Design the soft flesh of a prosthetic thumb, which gives a bare motor tube its shape and its grip. Lengths run from the thumb's pivot along the tube; heights run from the pivot toward the tube's axis.

- Tube: 12 mm in diameter, axis at height 9.25, closed by a dome with a 3.8 mm edge radius that ends at 55 mm. Behind 9.5 mm its head widens to 13.6 mm.
- A flat lead, 3.9 mm wide, leaves the motor at 39 mm and height 3.9, comes out through a slot in the tube, and runs under the tube at height 2.6 from 32 back to 17 mm. From there it dips to a groove in the knuckle, which passes the pivot 6 mm away on the inner side.
- The fixed knuckle has cheeks of 7 mm radius round the pivot, and a root behind them. The thumb turns 66 degrees past it, from 39 to 105 degrees.
- Objects and fingertips press on the inner side at 56 mm, with 15 N.
- The tip must end between 65 and 75 mm.
- 200 a year.

The pressing point lies just past the tube's end, so the cover itself has to form the fingertip. I make it one piece of silicone with 14 mm of solid material ahead of the dome, ending at 69 mm. The tip leans toward the back, which leaves a broad pad on the inner side and gives the thumb its fixed bend.

The bore is 11.7 mm on the 12 mm tube, so stretch holds the cover and it can be pulled off for service. Beside the tube the wall is up to 3 mm thick. Under it a way 4.3 mm wide takes the lead and widens downward toward the pivot.

At the root I cut away all that the knuckle sweeps over the 66 degrees, with 0.5 mm to spare round its cheeks.

The mould parts into a left and a right half, and its core draws out toward the pivot.

The part in build123d (millimetres):

```python
"""Thumb cover."""

import math
from bisect import bisect
from itertools import accumulate
from typing import NamedTuple
from build123d import *

THUMB_OPEN = 39
THUMB_SHUT = 105
TEETH = 25


class Mesh(NamedTuple):
    """A worm, its sector, and the room that they take in their housing."""
    module: float
    pitch_d: float  # of the worm
    collar_d: float  # the worm's thrust faces
    face: float  # the sector's width
    backlash: float  # taken off the sector's teeth; more where they are hardened and coated
    first_tooth: float
    tooth_count: int
    heel: float  # the housing's underside behind its ears
    ear_end: float
    slot_w: float
    slot_r: float
    slot_steps: tuple  # half length and height of each step above the ears

    lead = property(lambda m: math.pi * m.module)
    lead_angle = property(lambda m: math.degrees(math.atan(m.module / m.pitch_d)))
    worm_d = property(lambda m: m.pitch_d + 2 * m.module)
    root_d = property(lambda m: m.pitch_d - 2.5 * m.module)
    sector_d = property(lambda m: m.module * (TEETH + 2))
    sector_root_r = property(lambda m: m.module * (TEETH / 2 - 1.25))
    centres = property(lambda m: (m.module * TEETH + m.pitch_d) / 2)
    under = property(lambda m: m.centres - HEAD_DEPTH)  # the housing's underside ahead of its ears
    on_motor = property(lambda m: Pos(0, 0, m.centres) * Rot(0, 90, 0))  # turned pieces: their z along the motor


THUMB_MESH = Mesh(module=0.5, pitch_d=6, collar_d=4.6, face=5.4, backlash=0.02, first_tooth=-18, tooth_count=10, heel=3, ear_end=8, slot_w=5.9,
                  slot_r=1.05, slot_steps=((6.6, 3.9), (6.1, 5.6)))  # flexion and swing
THUMB_CENTRES = THUMB_MESH.centres
WORM_SHOULDER = 4.85
GUIDE_L = 2.35
MOTOR_WALL = 1.5
WALL_X = WORM_SHOULDER + GUIDE_L
MOTOR_X = WALL_X + MOTOR_WALL
GEARHEAD_L = 12.5
MOTOR_L = 18
ENCODER_L = 3
MOTOR_TAIL = MOTOR_X + GEARHEAD_L + MOTOR_L + ENCODER_L
TUBE_D = 12
HEAD_END = 9.5
HEAD_HALF_W = 6.8
HEAD_DEPTH = 6.25
LEAD_WAY_W = 4.3
DOME_END = 55
DOME_R = 3.8
JOINT_W = 18
SLEEVE_BORE = 11.7
SLEEVE_MOUTH = 5.5
THUMB_CHEEK_R = 7
LEAD_WAY_Z = 1.8
COVER_ROWS = [(-4, 7.9, 3, 16.2), (6, 8.8, -1.5, 16.4), (16, 8.9, -1.6, 16.6), (27, 8.9, -0.4, 18), (39, 8.5, -0.4, 17.2), (48, 8.3, -1.4, 16.6),
              (56, 7.6, -0.3, 16.1), (62, 6.3, 2.4, 15.4), (66, 4.6, 5.6, 14.6), (68.2, 2.8, 8.4, 13.6), (69, 0.9, 10.6, 12.2)]  # x, half width, inner side, outer side


def turned(points, corners=()):
    """A half section about z through (radius, z); corners: (index, radius) of those that are rounded."""
    with BuildSketch(Plane.XZ, mode=Mode.PRIVATE) as half:
        Polygon(*points, align=None)
        for index, radius in corners:
            fillet(half.vertices().sort_by_distance((*points[index], 0))[0], radius)
    return half.sketch


def even(rows, count):
    """Rows at even steps, on curves that pass through the given ones and never overshoot them."""
    steps = [math.hypot(b[0] - a[0], max(abs(v - u) for u, v in zip(a[1:5], b[1:5]))) for a, b in zip(rows, rows[1:])]
    rates = [[(v - u) / h for u, v in zip(a, b)] for a, b, h in zip(rows, rows[1:], steps)]
    slopes = [rates[0], *([2 * p * q / (p + q) if p * q > 0 else 0 for p, q in zip(a, b)] for a, b in zip(rates, rates[1:])), rates[-1]]
    out = []
    for i in range(count):
        s, k = i * sum(steps) / (count - 1), 0
        while k < len(steps) - 1 and s > steps[k]:
            s, k = s - steps[k], k + 1
        t, h = s / steps[k], steps[k]
        out.append([(1 + 2 * t) * (1 - t) ** 2 * a + t * (1 - t) ** 2 * h * p + t * t * (3 - 2 * t) * b + t * t * (t - 1) * h * q
                    for a, b, p, q in zip(rows[k], rows[k + 1], slopes[k], slopes[k + 1])])
    return out


def section(plane, left, right, low, high, mid, fullness, points=12, relief=lambda u: 0):
    """A rounded outline on a plane, widest at mid. fullness (upper left, upper right, lower): 2 is an ellipse, 5 nearly square. relief lowers the upper half."""
    centre, half, edges = (left + right) / 2, (right - left) / 2, []
    for sign, top, powers, count in ((1, high, (fullness[1], fullness[0]), points), (-1, low, (fullness[2],) * 2, 12)):
        fine = []
        for k in range(401):
            t, n = k * math.pi / 400, powers[k > 200]
            u = centre + sign * half * math.copysign(abs(math.cos(t)) ** (2 / n), math.cos(t))
            rise = math.sin(t) ** (2 / n) if 0 < k < 400 else 0
            fine.append(Vector(u, mid + (top - mid - (relief(u) if sign > 0 else 0)) * rise))
        run = [0, *accumulate((b - a).length for a, b in zip(fine, fine[1:]))]
        spots = [(bisect(run, s := run[-1] * k / count) - 1, s) for k in range(1, count)]
        through = [fine[0], *(fine[i] + (fine[i + 1] - fine[i]) * ((s - run[i]) / (run[i + 1] - run[i])) for i, s in spots), fine[-1]]
        edges.append(Edge.make_spline(through, [Vector(0, s * sign * run[-1] / count) for s in (1, -1)], parameters=list(range(count + 1)), scale=False))
    return plane * Wire(edges)


def digit_body(rows, fullness, count, mid=None):
    """A smooth solid along x through rows (x, half width, bottom, top)."""
    widest = lambda low, high: (low + high) / 2 if mid is None else mid(low, high)
    return Solid.make_loft([section(Plane.YZ.offset(x), -w, w, low, high, widest(low, high), (fullness,) * 3) for x, w, low, high in even(rows, count)])


def cover_skin():
    return digit_body(COVER_ROWS, 2.4, 24, lambda low, high: min(max(THUMB_CENTRES - 0.5, low + 0.45 * (high - low)), high - 0.4 * (high - low)))


def cover_core():
    """What the tube, its head and the lead take out of the thumb's cover."""
    r, mouth = SLEEVE_BORE / 2, HEAD_END + SLEEVE_MOUTH + 1
    with BuildPart(mode=Mode.PRIVATE) as bore:
        revolve(turned([(0, HEAD_END), (r, HEAD_END), (r, DOME_END), (0, DOME_END)], [(2, DOME_R)]), Axis.Z)
    with BuildPart(mode=Mode.PRIVATE) as core:
        add(THUMB_MESH.on_motor * bore.part)
        with BuildSketch(Plane.YZ.offset(HEAD_END)):
            with Locations((0, THUMB_CENTRES)):
                Ellipse(HEAD_HALF_W, TUBE_D / 2)
                Rectangle(2 * HEAD_HALF_W, 2 * THUMB_CENTRES, align=(Align.CENTER, Align.MAX))
        extrude(amount=-2 * HEAD_END)
        with BuildSketch(Plane.XZ):
            Polygon((HEAD_END - 1, THUMB_CENTRES), (HEAD_END - 1, -5), (mouth, LEAD_WAY_Z), (MOTOR_TAIL, LEAD_WAY_Z), (MOTOR_TAIL, THUMB_CENTRES), align=None)
        extrude(amount=LEAD_WAY_W / 2, both=True)
    return core.part


def cover_notch():
    """The room that the thumb's knuckle sweeps, from the side."""
    clear = THUMB_CHEEK_R + 0.5
    polar = lambda radius, angle: Vector(radius * math.cos(math.radians(angle)), radius * math.sin(math.radians(angle)))
    back, front = polar(clear, 90 + THUMB_OPEN), polar(clear, THUMB_SHUT - 90)
    with BuildSketch(Plane.XZ, mode=Mode.PRIVATE) as notch:
        Circle(clear)
        Polygon(front, (0, 0), back, back + polar(JOINT_W, 180 + THUMB_OPEN), front + polar(JOINT_W, 180 + THUMB_SHUT), align=None)
    return notch.sketch


with BuildPart() as cover:
    add(cover_skin())
    add(cover_core(), mode=Mode.SUBTRACT)
    extrude(cover_notch(), JOINT_W, both=True, mode=Mode.SUBTRACT)

result = cover.part
```
